- 200,000 a year, one in each stepper motor.
- Lines the rear half of the stator's slots, shapes the coil ends, and carries the winding's terminals and a circuit board.
- Datum: the shaft's axis, and the stator's rear face as height 0. The connector points to 180°.
- Stator: 22 mm high, within 0.25 mm, lined 10.7 mm deep from the front; eight poles 5.5 mm wide; slots out to 24.4 mm beside the poles and 25.2 mm midway between them.
- Coils: 2.9 mm thick, 18.3 to 23.1 mm from the axis.
- Six knurled terminal pins, 1 mm thick, at radius 24 mm and ±22.5°, ±67.5° and ±112.5°. A needle circles them.
- Board: 1 mm thick, its near face at height 6.3 mm, with 1.5 mm holes at radius 24 mm, 155.5° and 204.5°.
- Connector: its back is 26.3 mm from the axis and reaches from height 0.2 to 6.3 mm, with six posts at 2.5 mm pitch. It takes an 80 N push, and a pull at unplugging.
- Rear housing: at the board's near face, an eight-sided room 24.7 mm from the axis to its flats, round a hub 16.4 mm in radius, and open 17.9 mm wide at the connector.
- Winding up to 120 °C.

One moulding in glass-filled PBT does all these jobs and stands 120 °C. Its slot liners are 1 mm thick and 10.7 mm long, which keeps them clear of the front lining in the thinnest stack.

The wall and inner flanges rise to 6.3 mm and carry the board. At the corners the wall is cut down to 4.2 mm over a 5.4 mm square, so that the needle can circle the pins. Each pin is pressed 3.4 mm deep into a 0.94 mm hole.

The 80 N push goes into a buttress 14 mm wide and 2.4 mm high, 0.1 mm behind the connector: about 80 / (14 × 2.2) = 2.6 MPa. Five ribs, 1.2 mm wide, reach up between the connector's posts and back it higher up.

For the pull, two 2 mm posts end in 1.3 mm studs. These pass through the board and are heat-staked to 2.1 mm heads, which hold it without screws.

The model, in CadQuery:

```python
"""Rear insulator. Wall and tip flanges reach to the board and carry it.

Drawn with its studs staked; staked = False gives the part as moulded.
"""

from math import cos, radians, sin, tan
import cadquery as cq

REAR_H = 11.5
BORE = 31.0
POLES = 8
HALF_POLE = 180 / POLES
POLE_W, POLE_NECK, SHOE_SLOPE = 5.5, 17.4, 28
SLOT_BACK = 24.4
SLOT_CHORD = 25.2
SLOT_MOUTH = 1.6
LEAD_IN = 0.3
LEDGE_X = -33.3
STOP_GAP = 0.1
LINER_T, LINER_GAP, LINER_L, LINER_R, MOULD_DRAFT = 1.0, 0.05, 10.7, 0.25, 0.5
RING_OUT, RING_BORE, RING_H, CAP_T, CAP_R = 24.4, 33.4, 4.2, 1.0, 0.75
BOSS_AT, PIN_BOSS_D, NEEDLE_ROOM = 24.0, 2.6, 5.4  # bosses in the rear insulator's corners, and the gaps in its wall above them
TERMINAL_BORE = 0.94
TERMINAL_GRIP = 3.4
BOARD_POSTS, POST_D, STUD_D, STUD_HEAD_D, STUD_HEAD_H = (155.5, 204.5), 2.0, 1.3, 2.1, 0.5
BUTTRESS_W, BUTTRESS_H, RIB_W, RIB_H = 14.0, 2.4, 1.2, 5.8  # backs the header
SEAT_FROM = 18.1
COIL_IN_W = POLE_W + 2 * (LINER_GAP + LINER_T + 0.1)
PHASES = {"A": (90, 180, 270, 360), "B": (315, 405, 495, 585)}
TERMINALS = {phase + name: (poles[end] + way * HALF_POLE, poles[end]) for phase, poles in PHASES.items()  # each pin's angle, and its pole
             for name, end, way in (("1", 0, -1), ("_COM", -1, 1), ("2", 0, 1))}
Z_BOARD = 4.2
BOARD_T = 1.0
Z_BOARD_TOP = Z_BOARD + BOARD_T
WAYS = 6
XH_PITCH = 2.5
XH_SHROUD = 7.0
XH_Y = [(k - (WAYS - 1) / 2) * XH_PITCH for k in range(WAYS)]


def slope(degrees):
    return tan(radians(degrees))


def polar(r, degrees, *z):
    return (r * cos(radians(degrees)), r * sin(radians(degrees)), *z)


def turned(x, y, degrees):
    c, s = polar(1, degrees)
    return x * c - y * s, x * s + y * c


TERMINAL_PINS = [polar(BOSS_AT, angle) for angle, _ in TERMINALS.values()]
POSTS = [polar(BOSS_AT, angle) for angle in BOARD_POSTS]


def around(part, start=0.0):
    """Copies of the part, one for each pole."""
    return [part.rotate((0, 0, 0), (0, 0, 1), start + k * 360 / POLES) for k in range(POLES)]


def octagon(apothem, radius):
    return cq.Sketch().regularPolygon(apothem / cos(radians(HALF_POLE)), POLES, HALF_POLE).vertices().fillet(radius)


def slot_corners(inset=0.0, mouth=SLOT_MOUTH, reach=BORE / 2 - 1):
    """A winding slot about +x, from its mouth round to its mouth; inset moves its walls in."""
    side, back = POLE_W / 2 + inset, SLOT_BACK - inset
    neck = turned(POLE_NECK + inset * slope(45 - SHOE_SLOPE / 2), side, -HALF_POLE)
    lip = (neck[0] + (neck[1] + mouth / 2) * slope(SHOE_SLOPE - HALF_POLE), -mouth / 2)
    chord = (SLOT_CHORD - inset - back * cos(radians(HALF_POLE))) / sin(radians(HALF_POLE))
    half = [(reach, -mouth / 2), lip, neck, turned(back, side, -HALF_POLE), turned(back, chord, -HALF_POLE)]
    return half + [(x, -y) for x, y in reversed(half)]


def closed(corners):
    return cq.Wire.makePolygon([cq.Vector(x, y, 0) for x, y in corners], close=True)


def slot_outline(corners, radius):
    slot = cq.Face.makeFromWires(closed(corners))
    return slot.fillet2D(radius, [v for v in slot.Vertices() if abs(v.Y) > SLOT_MOUTH]).outerWire()


def drafted(outline, z_from, z_to):
    """A prism that has outline(0) at z = 0 and narrows downward by the mould's draft; outline takes the inset of its walls."""
    ends = [outline(-z * slope(MOULD_DRAFT)).moved(cq.Location(cq.Vector(0, 0, z))) for z in (z_from, z_to)]
    return cq.Workplane(obj=cq.Solid.makeLoft(ends, True))


def winding_rooms(height, bosses):
    """The inside of the eight slot liners, through the whole insulator; the bosses stand into it."""
    room = drafted(
        lambda inset: slot_outline(
            slot_corners(LINER_GAP + LINER_T + inset, SLOT_MOUTH + 0.6 - 2 * inset), LINER_R - inset
        ),
        -LINER_L,
        height,
    )
    cones = [
        cq.Solid.makeCone(
            PIN_BOSS_D / 2 + LINER_L * slope(MOULD_DRAFT),
            PIN_BOSS_D / 2 - height * slope(MOULD_DRAFT),
            LINER_L + height,
            cq.Vector(x, y, -LINER_L),
        )
        for x, y in bosses
    ]
    return [cq.Workplane(obj=slot.val().cut(*cones)) for slot in around(room, HALF_POLE)]


def winding_seat(height):
    """The room for a coil's end above one pole, whose cap has rounded edges for the wire."""
    end, side = SLOT_BACK - LINER_GAP - LINER_T, (COIL_IN_W + 1) / 2

    def plan(inset):
        x0, x1, y = SEAT_FROM + inset, end - inset, side - inset
        return closed([(x0, -y), (x1, -y), (x1, y), (x0, y)])

    cap = (
        cq.Workplane("YZ")
        .rect(COIL_IN_W - 0.1, 2 * CAP_T)
        .extrude(RING_OUT)
        .edges("|X")
        .fillet(CAP_R)
    )
    return drafted(plan, CAP_T - CAP_R, height).cut(cap)


def insulator_body(height, bosses):
    """End ring with eight winding seats, tip flanges and slot liners; z = 0 lies on the stack, the liners point down."""
    liner = drafted(
        lambda inset: slot_outline(
            slot_corners(LINER_GAP + inset, SLOT_MOUTH + 0.3 - 2 * inset)[1:-1], LINER_R + LINER_T - inset
        ),
        -LINER_L,
        0,
    )
    bore = cq.Solid.makeCone(RING_BORE / 2, RING_BORE / 2 + height * slope(2 * MOULD_DRAFT), height)
    body = cq.Workplane().placeSketch(octagon(RING_OUT, 1)).extrude(height, taper=MOULD_DRAFT)
    body = body.cut(cq.Workplane(obj=bore))
    for part in around(liner, HALF_POLE):
        body = body.union(part)
    for room in winding_rooms(height, bosses):
        body = body.cut(room)
    for seat in around(winding_seat(height)):
        body = body.cut(seat)
    return body


staked = True

board, back = REAR_H - Z_BOARD_TOP, LEDGE_X + XH_SHROUD + STOP_GAP
insulator = insulator_body(board, TERMINAL_PINS + POSTS)

# The corners are cut down, so that the winder's needle can circle the terminal pins
needle_rooms = (
    cq.Workplane("XY", origin=(0, 0, RING_H))
    .polarArray(BOSS_AT, HALF_POLE, 360, POLES)
    .rect(NEEDLE_ROOM, NEEDLE_ROOM)
    .extrude(board - RING_H, taper=-2 * MOULD_DRAFT)
)
insulator = (
    insulator.cut(needle_rooms)
    .copyWorkplane(cq.Workplane("XY", origin=(0, 0, RING_H)))
    .pushPoints(TERMINAL_PINS)
    .cskHole(TERMINAL_BORE, TERMINAL_BORE + 0.3, 60, TERMINAL_GRIP)
)

# A buttress, with ribs between the header's posts, takes the plug's push into the stack
depth = -back - RING_OUT + LINER_T / 2
buttress = (
    cq.Workplane()
    .center(back + depth / 2, 0)
    .rect(depth, BUTTRESS_W)
    .extrude(BUTTRESS_H, taper=MOULD_DRAFT)
)
ribs = (
    cq.Workplane()
    .pushPoints([(back + depth / 2, y + XH_PITCH / 2) for y in XH_Y[:-1]])
    .rect(depth, RIB_W)
    .extrude(RIB_H, taper=MOULD_DRAFT)
    .faces(">Z")
    .edges("<X")
    .chamfer(LEAD_IN)
)
insulator = insulator.union(buttress).union(ribs)

# Two staked posts take the plug's pull off the solder joints
post = cq.Workplane(
    obj=cq.Solid.makeCone(
        POST_D / 2,
        POST_D / 2 - (board - RING_H) * slope(MOULD_DRAFT),
        board - RING_H,
        cq.Vector(0, 0, RING_H),
    )
)
stud = cq.Workplane("XY", origin=(0, 0, board)).circle(STUD_D / 2)
if staked:
    head = cq.Workplane("XY", origin=(0, 0, board + BOARD_T)).circle(STUD_HEAD_D / 2).extrude(STUD_HEAD_H)
    post = post.union(stud.extrude(BOARD_T)).union(head)
else:
    stud = stud.extrude(BOARD_T + STUD_HEAD_H * (STUD_HEAD_D / STUD_D) ** 2 + LEAD_IN / 3)
    post = post.union(stud.faces(">Z").edges().chamfer(LEAD_IN))
for x, y in POSTS:
    insulator = insulator.union(post.translate((x, y, 0)))

result = insulator
```
